A push rod in the fork of a pallet truck is driven by a crank lever 20 mm thick, through a 20 mm pin fixed in the lever; the rod's forked end is to be designed. It carries 34 kN, always pushing, and turns on the pin in two bushes, 23 mm outside and 25 mm long. The crank's boss, 38 mm in radius, and a 50 mm tube through it are centred 47 mm from the pin, and with the forks down they stand 64° above the rod's line. At the other end comes an M20 right-hand adjusting stud, whose lock nut needs a flat face 100 mm from the pin. 400 a year.

The tube sets the height. Its lower side is 47 x sin 64° − 25 = 17 mm above the rod's line, so I make the clevis 32 mm high, 16 to each side, and it passes just under.

Two 25 mm ears and a 22 mm slot, 1 mm wider than the lever on each side, add up to 72 mm. Flat bar isn't rolled to 72 x 32 mm, and the tube leaves only 1 mm to spare, so a length of S355 flat bar 80 x 35 mm is sawn, milled to size, slotted, reamed and tapped. A casting would need the same cuts.

Within the clevis's height the crank's boss reaches about 48 mm along the rod, so the slot runs to 64 mm from the pin. The remaining 36 mm hold the M20 thread. As the rod only pushes, the bushes bear toward the thread, where the ears are solid: 34,000 / (2 x 25 x 32) = 21 MPa. The nose can therefore end 18 mm past the pin's centre. Zinc plating keeps off floor damp.

The part in build123d (millimetres):

```python
"""Clevis."""

import math
from functools import cache
from build123d import *

CUT = Mode.SUBTRACT


def sin(angle):
    return math.sin(math.radians(angle))


def tan(angle):
    return math.tan(math.radians(angle))


def back(x, y, z):
    """A face that looks along +y, from the pin toward the thread."""
    return Plane((x, y, z), (-1, 0, 0), (0, 1, 0)).location


def flank(s, x, y=0, z=0):
    """A mounting face that looks to the left (s = -1) or right (s = 1)."""
    return Plane((x, y, z), (0, s, 0), (s, 0, 0)).location


HERE = Location()
ACROSS = flank(1, 0)  # its own x and y are the part's y and z
LUG_GAP = 22
BUSH_D = 23
ROD_BUSH_W = 25
ROD_GRIP = LUG_GAP + 2 * ROD_BUSH_W
CLEVIS_H = 32
CLEVIS_NOSE = 18
CLEVIS_THROAT = 64
CLEVIS_END = 100


def outline(*corners):
    """A face through corners (u, v); a corner (u, v, r) is rounded."""
    points, turns = [Vector(*c[:2]) for c in corners], []
    for k, (p, corner) in enumerate(zip(points, corners)):
        a, b = (points[k - 1] - p).normalized(), (points[(k + 1) % len(points)] - p).normalized()
        r, half = (*corner, 0)[2], a.get_angle(b) / 2
        turns.append((p + a * (r / tan(half)), p + (a + b).normalized() * (r / sin(half) - r), p + b * (r / tan(half))) if r else (p,))
    return closed(turns)


def closed(turns):
    edges = []
    for turn, after in zip(turns, turns[1:] + turns[:1]):
        edges += [Edge.make_three_point_arc(*turn)] if len(turn) == 3 else []
        edges += [Edge.make_line(turn[-1], after[0])] if (turn[-1] - after[0]).length > 1e-6 else []
    face = Face(Wire(edges))
    return face if face.normal_at().Z > 0 else -face


def oblong(u0, u1, v0, v1, r=0):
    return outline((u0, v0, r), (u1, v0, r), (u1, v1, r), (u0, v1, r))


def pad(face, start, end, at=HERE, mode=Mode.ADD):
    """Extrudes a sketch from height start to end over the plane at."""
    extrude(at * Pos(0, 0, start) * face, end - start, dir=Plane(at).z_dir, mode=mode)


def boss(d, start, end, at=HERE, points=((0, 0),), mode=Mode.ADD):
    with Locations(*[at * Pos(*p, (start + end) / 2) for p in points]):
        Cylinder(d / 2, abs(end - start), mode=mode)


def drill(d, at=HERE, points=((0, 0),), start=-25, end=25):
    boss(d, start, end, at, points, CUT)


@cache
def make_clevis():
    with BuildPart() as clevis:
        pad(oblong(-ROD_GRIP / 2, ROD_GRIP / 2, -CLEVIS_NOSE, CLEVIS_END), -CLEVIS_H / 2, CLEVIS_H / 2)
        pad(oblong(-LUG_GAP / 2, LUG_GAP / 2, -2 * CLEVIS_NOSE, CLEVIS_THROAT, 8.5), -CLEVIS_H, CLEVIS_H, mode=CUT)
        drill(BUSH_D, ACROSS, start=-ROD_GRIP, end=ROD_GRIP)
        drill(20, back(0, 0, 0), start=CLEVIS_THROAT - 10, end=CLEVIS_END)
    return clevis.part


result = make_clevis()
```
